Students land a 1.1 kg hexacopter on grass and replace broken legs themselves, without tools. 6,000 a year.

The leg hangs from a flat arm. Sizes in mm, inboard from the motor's axis:
- The arm is 4 thick and 19.9 wide at 25.5, and widens 1.8° a side inboard. Its edges are plain, the top ones broken by 0.2.
- A slot through it at 14.5 is 2.4 along the arm and 10.5 across.
- Motor screw heads occupy the underside out from 9.
- Openings in the arm start 45 inboard, and must stay free.
- The propeller sweeps above: keep within 10 of the arm's top.

The battery's underside is 25.5 below the arm's, and needs at least 35 to the ground.

On the foot: 27 N up, with 13.5 N either way along the arm. The leg must not rattle, slide or drop off in flight.

Fitting without tools means a snap, and 6,000 a year carry a mould. PA6-GF30 is springy enough for the snap and stiff enough to stand on.

The leg is an open V, 4 mm thick, lying flat in the mould. It holds the arm 68 mm up, so the battery clears the ground by 42.5 mm. The prongs' draft equals the arm's taper, so the jaws fit its edges.

Each hook is moulded 0.7 mm too far in, and its underside slopes 25 degrees. The prongs therefore wedge the arm down onto the rails and take up play. The mouth is 1.6 mm a side wider than the arm, for an easy start.

Drag tries to tip the leg. Rails 24 mm long resist this: with drag inboard, the hooks share (13.5 x 68 - 27 x 10) / 10 = 65 N. Lugs 2.1 mm thick at the rails' outboard ends stand in the arm's slot and stop sliding. The snap's grip remains to be tested.

CAD program (build123d, mm):

```python
"""Leg. Its sole is on x = 0, and +x points up to the arm. z = 0 is the parting face, which looks toward the motor from 25.5 inboard of its axis; +z points inboard. The draft is the arm's taper."""

import math
from build123d import *

LEG_DROP = 68
ARM_T = 4
BOARD_Z = LEG_DROP + ARM_T
ROOT_X, ROOT_HALF = -109, 12.6  # near the arm's root: place from the motor's axis, negative inboard, and half width
NECK_X, NECK_HALF = -18, 9.7
ARM_TAPER = (ROOT_HALF - NECK_HALF) / (NECK_X - ROOT_X)
EDGE_BREAK = 0.2  # on the arm's top edges
PAD_SLOT_X, PAD_SLOT = -14.5, (10.5, 2.4)
LEG_X, LEG_T = -25.5, 4  # its outboard face on the arm, and its thickness
LEG_HALF, FOOT_HALF, KNEE_X = 13.5, 4, 65
CROTCH, THIGH = (25, 1.2), (56, 8.5)  # the opening between the prongs: height and half width
FOOT_R, KNEE_R, THIGH_R, LEG_CORNER_R, JAW_R = 3, 12, 3, 1, 0.4
HOOK_T, HOOK_REACH, HOOK_LAND = 5.5, 1.4, 0.7  # over the arm's top (tall, for an easy lead-in), over its edge once fitted, and the tip's height
HOOK_SLOPE = 25  # the hook's underside wedges the arm onto the rails; it is steep, for a prong tilts its rail up as it springs out
JAW_GRIP, JAW_TIGHT = 0.7, 0.2  # the arm springs each hook out so far; as moulded, the jaw is so much lower than the arm is thick
HOOK_MOUTH, HOOK_FLARE = 1.6, 1.8  # the lead-in opens so much wider than the arm, over this height
BRACKET_Y, BRACKET_T = 0.8, 7  # each prong reaches under the arm: the bracket's inner face and its depth
RAIL_ROOT, RAIL_TIP = (1.2, 5.5, 3.6), (1.75, 2.5, 2.5)  # a rail on each bracket lies along the arm's underside: inner face, depth and width
RAIL_HEEL, RAIL_R = 8, 1  # its inboard length, and the radius at its roots
LUG_H, LUG_W, LUG_PLAY, LUG_LEAD = 1.5, 1, 0.3, 0.5  # its outboard end has a lug, which stands in the arm's cross slot
LUG_Z = LEG_X - PAD_SLOT_X
LEG_DRAFT = math.degrees(math.atan(ARM_TAPER))
SEAT_DRAFT = 0.6  # of the rails' top; they lie flat on the arm, so the leg leans so much
SEAT_FALL = math.tan(math.radians(SEAT_DRAFT))


def arm_half(x):
    return NECK_HALF + (NECK_X - x) * ARM_TAPER


def rounded_outline(half):
    """A face that is symmetric about x, from the corners (x, y, radius) of its +y half."""
    corners = [*half, *[(x, -y, r) for x, y, r in reversed(half) if y]][::-1]
    with BuildSketch(mode=Mode.PRIVATE) as outline:
        Polygon(*[corner[:2] for corner in corners], align=None)
        for x, y, r in corners:
            fillet(outline.vertices().sort_by_distance((x, y, 0))[0], r)
    return outline.sketch


def on_seat(z, y=0):
    """A plane across the leg's rails, its origin on their top."""
    return Plane((LEG_DROP - z * SEAT_FALL, y, z))


edge, top, slope = arm_half(LEG_X), BOARD_Z + HOOK_T, math.tan(math.radians(HOOK_SLOPE))
back, tip, bearing = edge + JAW_R, edge - HOOK_REACH - JAW_GRIP, edge - EDGE_BREAK - JAW_TIGHT / slope
land, filled = BOARD_Z + (bearing - tip) * slope + HOOK_LAND, LEG_DROP + ARM_T / 2
bracket, rail_side, lug_t = LEG_DROP - BRACKET_T, RAIL_ROOT[0] + RAIL_ROOT[2], PAD_SLOT[1] - LUG_PLAY
with BuildPart() as leg:
    with BuildSketch():
        add(rounded_outline([(0, FOOT_HALF, FOOT_R), (KNEE_X, LEG_HALF, KNEE_R), (top, LEG_HALF, LEG_CORNER_R), (top, edge + HOOK_MOUTH, LEG_CORNER_R),
                             (top - HOOK_FLARE, edge - JAW_GRIP / 2, THIGH_R), (land, tip, LEG_CORNER_R), (filled, tip, JAW_R), (filled, BRACKET_Y, JAW_R),
                             (bracket, BRACKET_Y, JAW_R), (bracket, rail_side, THIGH_R), (*THIGH, THIGH_R), (*CROTCH, LEG_CORNER_R)]))
    extrude(amount=LEG_T)
    draft(leg.faces().filter_by(Axis.Z, reverse=True), Plane.XY, LEG_DRAFT)
    with BuildSketch() as jaw:  # it follows the arm's taper
        Polygon((LEG_DROP, -BRACKET_Y), (BOARD_Z + (bearing + BRACKET_Y) * slope, -BRACKET_Y), (BOARD_Z - (back - bearing) * slope, back), (LEG_DROP, back), align=None)
        fillet(jaw.vertices().sort_by(Axis.Y)[-2:], JAW_R)
    extrude(amount=2 * LEG_T, dir=(-SEAT_FALL, ARM_TAPER, 1), mode=Mode.SUBTRACT)
    for root, end in ((0, LUG_Z + lug_t / 2), (LEG_T, LEG_T + RAIL_HEEL)):  # the rail, outboard and inboard
        for z, (y, *size) in ((root, RAIL_ROOT), (end, RAIL_TIP)):
            with BuildSketch(on_seat(z, y)):
                Rectangle(*size, align=(Align.MAX, Align.MIN))
        loft()
        around = leg.edges().filter_by_position(Axis.Z, root - 0.01, root + 0.01).filter_by_position(Axis.X, bracket + RAIL_R, LEG_DROP - RAIL_R)
        fillet(around.filter_by_position(Axis.Y, rail_side / 2, rail_side + RAIL_R), RAIL_R)
    with BuildSketch(on_seat(LUG_Z + lug_t / 2, RAIL_TIP[0])):
        Rectangle(*RAIL_TIP[1:], align=(Align.MAX, Align.MIN))
        Rectangle(LUG_H, LUG_W, align=Align.MIN)
    extrude(amount=lug_t, dir=(SEAT_FALL, 0, -1))
    chamfer(leg.edges(Select.LAST).filter_by(Axis.Y).sort_by(Axis.X)[-2:], LUG_LEAD)
    split(bisect_by=Plane.XZ, keep=Keep.BOTTOM)
    mirror(about=Plane.XZ)

result = leg.part
```
